- Sits between a linear carriage's steel body and its end cap, and forms the inner wall of the path where balls turn back.
- Datum: x from the body's end face, y from the rail's middle, z from the bed.
- Balls of 1.588 mm leave the body at y ±4.75 and re-enter at y ±7.35, or the reverse, at z 4.2. The track is 1.8 mm wide.
- They turn at 1.3 mm radius about y ±6.05. The cap's half of the turn is centred on this part's outer face: a channel 1.8 mm high, with its outer wall at 2.2 mm radius.
- Passing through: a 9 x 6.5 mm rail; M1.6 screws at y ±6.4, z 7.1; the cap's 1.24 mm pegs at y ±8.4, z 6.4, to be gripped lightly.
- The pegs are 2.2 mm long and need at least 1 mm in the body.
- Stay inside the body's outline: 20 mm wide, z 2 to 10.
- Greased, 0 to 60 °C, balls at up to 1 m/s.
- Yearly need: 400,000.

Balls slide along this wall in grease, and 400,000 a year pays for a many-cavity mould, so it is acetal.

The plate is 0.8 mm thick, which leaves 1.4 mm of each peg for the body. On its outer face stand two half-round guides of 0.6 mm radius, hollowed to 0.4 mm at the waist. With the cap's wall at 2.2 mm, that gives the 1.8 mm track. They are 1.6 mm high, to enter the 1.8 mm channel freely.

Two 1.8 mm holes continue the return bores, and two notches of the same radius, open toward the rail, continue the raceways. Screw holes are 1.8 mm; peg holes are 1.2 mm, 0.04 mm under the pegs, so the plate stays on during assembly. The opening clears the rail by 0.2 mm.

Every hole and both guides release along the rail, so the mould needs no slides. The outline is 19.4 mm wide, from z 2.3 to 9, with a small notch in each side.

The model, in build123d:

```python
"""Return plate."""

from build123d import *

RAIL_W = 9
RAIL_H = 6.5
CHAMFER = 0.3
RACE_Y, RACE_Z = 4.75, 4.2  # centre of the loaded balls
TURN_R, TRACK_D = 1.3, 1.8  # turn, and bore of the unloaded track
TURN_Y = RACE_Y + TURN_R
SCREW_Y = 6.4
SCREW_Z = 7.1
SCREW_CLEAR_D = 1.8
END_W, END_BOTTOM, END_TOP, END_CORNER = 19.4, 2.3, 9, 0.5
END_GAP = 0.2
PLATE_T = 0.8
NOTCH_Z, NOTCH_H, NOTCH_DEPTH = 5.5, 0.5, 0.2  # in the plate's sides
GUIDE_R, GUIDE_H = 0.6, 1.6  # inner wall of a turn
PEG_Y = 8.4
PEG_Z = 6.4
PEG_HOLE_D = 1.2
ON_BASE = (Align.CENTER, Align.MIN)


def both_sides(y, z):
    return Locations((y, z), (-y, z))


def rail_room(gap, corner=CHAMFER):
    """The opening that straddles the rail."""
    with BuildSketch() as room:
        RectangleRounded(RAIL_W + 2 * gap, RAIL_H + gap, corner, align=ON_BASE)
    return room.sketch


def end_outline():
    """The outline that plate and cap share."""
    with BuildSketch() as outline:
        with Locations((0, END_BOTTOM)):
            Rectangle(END_W, END_TOP - END_BOTTOM, align=ON_BASE)
        chamfer(outline.vertices(), END_CORNER)
    return outline.sketch


with BuildPart() as guide:
    with BuildSketch(Plane.YZ):
        Rectangle(GUIDE_R, GUIDE_H, align=(Align.MAX, Align.CENTER))
        with Locations((-TURN_R, 0)):
            Circle(TRACK_D / 2, mode=Mode.SUBTRACT)
    revolve(axis=Axis.Z, revolution_arc=180)
with BuildPart() as plate:
    with BuildSketch(Plane.YZ):
        add(end_outline())
        add(rail_room(END_GAP), mode=Mode.SUBTRACT)
        with both_sides(TURN_Y, RACE_Z), GridLocations(2 * TURN_R, 0, 2, 1):
            Circle(TRACK_D / 2, mode=Mode.SUBTRACT)
        with both_sides(SCREW_Y, SCREW_Z):
            Circle(SCREW_CLEAR_D / 2, mode=Mode.SUBTRACT)
        with both_sides(PEG_Y, PEG_Z):
            Circle(PEG_HOLE_D / 2, mode=Mode.SUBTRACT)
        with both_sides(END_W / 2, NOTCH_Z):
            Rectangle(2 * NOTCH_DEPTH, NOTCH_H, mode=Mode.SUBTRACT)
    extrude(amount=PLATE_T)
    with Locations((PLATE_T, TURN_Y, RACE_Z), (PLATE_T, -TURN_Y, RACE_Z)):
        add(guide.part)

result = plate.part
```
